Between a scooter's console and its handle grip there is a bolted tube joint. Cover it, so that fingers and sleeves do not catch.

Distances run outward from the scooter's centreline along the bar's axis. The console's side is at 41 mm near the axis, and slopes back to 38 mm at 24 mm above and below it. The bar, 22.2 mm in diameter, ends at 90 mm; a 19 mm tube goes on from inside it. The foam grip, 28 mm in diameter, starts at 92 mm.

At 68 mm an M5 bolt passes vertically through both tubes. Its 9.5 mm head lies against the bar's underside. The nut is on top, and the bolt's end reaches 19 mm above the axis. The cover goes on before the tube and bolt, and must let both be fitted and tightened. It carries no load but knocks. 24,000 a year, used outdoors.

The collar is a hollow ABS moulding that fills the space between console and grip, out to 91 mm. A flat end at 41.5 mm would leave a slit of up to 4 mm above and below, where the console slopes back, and a cuff can catch in that slit. So the open end follows the console's side, about 0.5 mm away: it lies at 41.5 mm near the axis and reaches in to 38.5 mm at the top and bottom. At the front the console also begins to round, and a slit of about 2 mm stays there; to close it would take a left and a right collar. The collar tapers from 49 to 35 mm in diameter, which leads the hand from the console toward the grip. A rounded step of 3.5 mm remains at the foam. The wall is 3 mm.

Its outer end has a 22.5 mm hole that centres it on the bar. The other end is open. The hole alone would not hold the collar straight: it sits on the bar's last 2 mm with 0.3 mm of play, so the open end could sag by about 4 mm and rattle. So four ribs inside, at 45° to the bolt, run from the open end to the outer wall and reach in to the bar. They are 1.8 mm thick at the outer wall and 1.4 mm at the open end, and the circle between them widens from 22.5 to 22.9 mm, so that the mould's slide can draw. This leaves the open end less than 0.5 mm to sag: the collar stays straight, though it may still tick on rough ground.

Because the bolt comes last, the collar has a well above and one below, at least 12 mm wide. Head, nut and tools pass through them. On top a boss rises to 24 mm above the axis, so the bolt's end stays 5 mm below its rim. A boss of 29 mm would hide the bolt 10 mm deep, but stand about 7.5 mm proud of the collar, where a sleeve can catch. This one stands 2.5 mm proud, and its outer rim is rounded by 2 mm. Once the grip is in place, console and grip hold the collar along the bar with about 1.5 mm of play, so it needs no fastener of its own.

The injection mould has a slide at each end for the inside and the bar's hole.

The part in FreeCAD (millimetres):

```python
"""Handle collar."""

from math import sin, tan
import FreeCAD as App
import Part
from FreeCAD import Vector

SIDES = (1, -1)  # up, then down
THIN = 3  # small mouldings
BAR_D = 22.225
COLLAR_X = (38, 91)  # before the open end is cut to the console
# x and z of the open end; the console is widest 11 mm below the axis
COLLAR_END = [(38.5, 25), (40.8, 6), (41.5, -11), (38.3, -25)]
COLLAR_BOLT_X = 68


def rounded(before, corner, after, r):
    """Start, middle and end of the arc that rounds a corner."""
    u, v = (before - corner).normalize(), (after - corner).normalize()
    half = u.getAngle(v) / 2
    return (
        corner + u * (r / tan(half)),
        corner + (u + v).normalize() * (r / sin(half) - r),
        corner + v * (r / tan(half)),
    )


def peg(at, way, length, d, end_d):
    """A cone that ends at another diameter."""
    return Part.makeCone(d / 2, end_d / 2, length, Vector(*at), Vector(*way))


def collar_body(wall):
    """Along x; with a wall, the room inside it."""
    x0, x1 = COLLAR_X
    start = Vector(x0 - wall, 0, 0)
    back = Vector(x0 - wall, 24.5 - wall, 0)
    waist = Vector(62, 22.5 - wall, 0)
    front = Vector(x1 - wall, 17.5 - wall, 0)
    end = Vector(x1 - wall, 0, 0)
    a, b, c = rounded(back, waist, front, 60)
    d, e, f = rounded(waist, front, end, 2.5 - wall / 2)
    profile = Part.Wire([
        Part.makeLine(start, back),
        Part.makeLine(back, a),
        Part.Arc(a, b, c).toShape(),
        Part.makeLine(c, d),
        Part.Arc(d, e, f).toShape(),
        Part.makeLine(f, end),
        Part.makeLine(end, start),
    ])
    return Part.Face(profile).revolve(Vector(0, 0, 0), Vector(1, 0, 0), 360)


def prism(points, way):
    """A closed outline, extruded."""
    return Part.Face(Part.makePolygon(points + points[:1])).extrude(way)


# toward the open end the bar's room widens and the ribs thin, so that the slide draws
bar = peg((37, 0, 0), (1, 0, 0), 55, BAR_D + 0.7, BAR_D + 0.3)
rib = prism(
    [Vector(x, y, -30) for x, y in [(37, -0.7), (90, -0.9), (90, 0.9), (37, 0.7)]],
    Vector(0, 0, 60),
)
room = collar_body(THIN)
for s in SIDES:  # each sheet leaves two ribs, at 45 degrees to the bolt
    room = room.cut(rib.rotated(Vector(0, 0, 0), Vector(1, 0, 0), 45 * s))

boss = peg((COLLAR_BOLT_X, 0, 10), (0, 0, 1), 14, 19, 17.9)
rim = [edge for edge in boss.Edges if edge.CenterOfMass.z > 23]
boss = boss.makeFillet(2, rim)  # no rim for a sleeve to catch on

console = prism(
    [Vector(x, -30, z) for x, z in [(30, 25), *COLLAR_END, (30, -25)]],
    Vector(0, 60, 0),
)

collar = collar_body(0).fuse(boss).cut(room).cut(bar).cut(console)
for s in SIDES:  # wells for the bolt and its nut
    collar = collar.cut(peg((COLLAR_BOLT_X, 0, 0), (0, 0, s), 30, 11.4, 12.6))

result = collar
Part.show(result)
```
